When a welding clamp closes, its lever must come to rest at an exact angle. This part sits on the lever's heel and meets a hardened flat pad on the head.
- The heel's flat face is 12 mm wide and about 13 mm high, with at least 15 mm of steel behind it for a hole.
- Heel and pad are parallel and nominally 10.0 mm apart when closed.
- The height is set at assembly with ground shims, 6 mm bore, 12 mm outside and about 1 mm thick, in steps of 0.02 mm.
- It may not be wider than the heel.
- Load: up to 2.9 kN, square to the face, at every closing without a workpiece.
- It must be replaceable with a common spanner, among weld spatter.
- Make 1,200 a year.

The gap of 10.0 mm less a shim of about 1 mm leaves 9 mm for the head. Hexagon bar, 10 mm across flats, gives the spanner its grip without any milling, and its corners span 11.5 mm, inside the 12 mm heel.

An M6 stud, 10 mm long, passes through the shim and leaves about 9 mm in the heel. The relief under the head lets the button seat flat on the shim, so that the shim alone sets the height.

The corners at the free end are turned off, which leaves a round face 9 mm across. At 2.9 kN it sees 2,900 / 64 = 45 MPa. That is low, but it comes as a blow thousands of times, so the face of the C45 button is induction hardened while the stud stays tough.

The model, in build123d:

```python
"""Stop button."""

import math
from build123d import *

BUTTON_AF = 10
BUTTON_THREAD = 6
BUTTON_STUD = 10
BUTTON_L = 9
PITCH = {2.5: 0.45, 4: 0.7, 5: 0.8, 6: 1, 8: 1.25, 10: 1.5}


def turned(*profile):
    """A solid of revolution about Z from (radius, z) corners."""
    with BuildPart() as part:
        with BuildSketch(Plane.XZ):
            with BuildLine():
                Polyline(*profile, close=True)
            make_face()
        revolve(axis=Axis.Z)
    return part.part


def hex_head(across_flats, length):
    """A hexagon from z = 0 down, its corners turned off at the free end."""
    r = across_flats / 2
    with BuildPart() as part:
        with BuildSketch():
            RegularPolygon(r, 6, major_radius=False)
        extrude(amount=-length)
        add(turned((0, 0), (1.2 * r, 0), (1.2 * r, 0.3 * r - length), (0.9 * r, -length), (0, -length)), mode=Mode.INTERSECT)
    return part.part


def stud(d, start, length, pitch):
    """The corners of a threaded end with its relief, from a shoulder at z = start."""
    r, root, relief = d / 2, d / 2 - 0.7 * pitch, relief_width(pitch)
    return [(root, start), (root, start + relief), (r, start + relief), (r, start + length - 0.7 * pitch), (root, start + length), (0, start + length)]


def relief_width(pitch):
    return math.ceil(3 * pitch) / 2


with BuildPart() as part:
    add(hex_head(BUTTON_AF, BUTTON_L))
    add(turned((0, 0), *stud(BUTTON_THREAD, 0, BUTTON_STUD, PITCH[BUTTON_THREAD])))

result = part.part
```
